- Pitch control surface of a drone, hinged by tape to the back of a fixed tailplane.
- Datum: the hinge line on the top face, at the tail's centre.
- The tailplane's rear edge is upright, 0.5 ahead of the hinge line, 5.4 thick and 536 long, with a flat underside. Its top slopes down toward the rear by 0.061 mm per mm.
- Swing: 20° each way.
- A horn 8 right of centre drives it, through two 2.8 mm pegs 11 and 18 behind the hinge; they are tied together below.
- A 4 mm carbon tube, 520 long, lies in it 6.5 behind the hinge, 2 above the underside, and carries the horn's turn outward.
- Air load: up to 380 Pa at 25 m/s.
- 20 a year.

A light surface that swings on tape wants low mass behind its hinge, so it is routed from rigid closed-cell foam. It is 530 long at the hinge, 3 mm short of the tailplane's edge at each end, and its ends rake in to 492 at the rear.

The section carries on the tailplane's slope, from 5.4 mm at the hinge to 2.2 at the trailing edge, 53 mm behind. Over that area 380 Pa makes 10 N. Centred a third of the chord back, it turns the hinge with 0.18 N m. Foam this thin would twist toward its ends, which is why the tube gets a groove along the whole length, open below. Only 0.9 mm of foam remains above it, so the tube's bond has to be good.

The nose is bevelled 32° under the top edge. It clears the tailplane through the 20° downward swing, with room to spare. Two 3 mm holes go right through for the horn's pegs.

CAD program (CadQuery, mm):

```python
"""Elevator. x = 0 is the tail's centre and z = 0 the underside; y points forward, and the hinge line lies at y = -869, z = 5.4."""

import math
import cadquery as cq

PLAY = 0.2  # in routed grooves and pockets
HINGE_GAP = 1
HINGE_BEVEL = 32
STAB_T = 9
STAB_CREST = -810
TAIL_TE = -922
TAIL_TE_T = 2.2
ELEVATOR_Y, ELEVATOR_HALF, ELEVATOR_TE_HALF, ELEVATOR_LINK_X = -869, 265, 246, 8
TORQUE_TUBE = (4, 3, ELEVATOR_Y - 6.5, 2)
HORN_PEGS = (-11, -18)
PEG_D = 3


def across(x):
    """A workplane with y and z, looking along the span."""
    return cq.Workplane("YZ", origin=(x, 0, 0))


def groove(spar, x0, x1):
    """A round-ended groove from the underside for a tube."""
    d, _, y, z = spar
    return across(x0).center(y, z - 15).slot2D(30 + d + PLAY, d + PLAY, 90).extrude(x1 - x0)


def surface_section(hinge_y, hinge_z, rear_y, rear_z):
    """Corners of a control surface's section; its nose is bevelled under the tape."""
    y = hinge_y - HINGE_GAP / 2
    z = hinge_z - (hinge_z - rear_z) * (hinge_y - y) / (hinge_y - rear_y)
    return [(y - (z - 1) * math.tan(math.radians(HINGE_BEVEL)), 0), (y, z - 1), (y, z), (rear_y, rear_z), (rear_y, 0)]


TAIL_SLOPE = (STAB_T - TAIL_TE_T) / (STAB_CREST - TAIL_TE)


def tail_top(y):
    return min(STAB_T, TAIL_TE_T + TAIL_SLOPE * (y - TAIL_TE))


def elevator_section():
    return surface_section(ELEVATOR_Y, tail_top(ELEVATOR_Y), TAIL_TE, TAIL_TE_T)


def elevator_plan():
    return cq.Workplane("XY").polyline([
        (-ELEVATOR_TE_HALF, TAIL_TE),
        (ELEVATOR_TE_HALF, TAIL_TE),
        (ELEVATOR_HALF, ELEVATOR_Y - HINGE_GAP / 2),
        (-ELEVATOR_HALF, ELEVATOR_Y - HINGE_GAP / 2),
    ]).close()


pegs = (
    cq.Workplane("XY", origin=(0, 0, -1))
    .pushPoints([(ELEVATOR_LINK_X, ELEVATOR_Y + y) for y in HORN_PEGS])
    .circle(PEG_D / 2)
    .extrude(STAB_T + 2)
)

elevator = (
    across(0)
    .polyline(elevator_section())
    .close()
    .extrude(ELEVATOR_HALF + 1, both=True)
    .intersect(elevator_plan().extrude(20, both=True))
    .cut(groove(TORQUE_TUBE, -ELEVATOR_HALF, ELEVATOR_HALF))
    .cut(pegs)
)

result = elevator
```
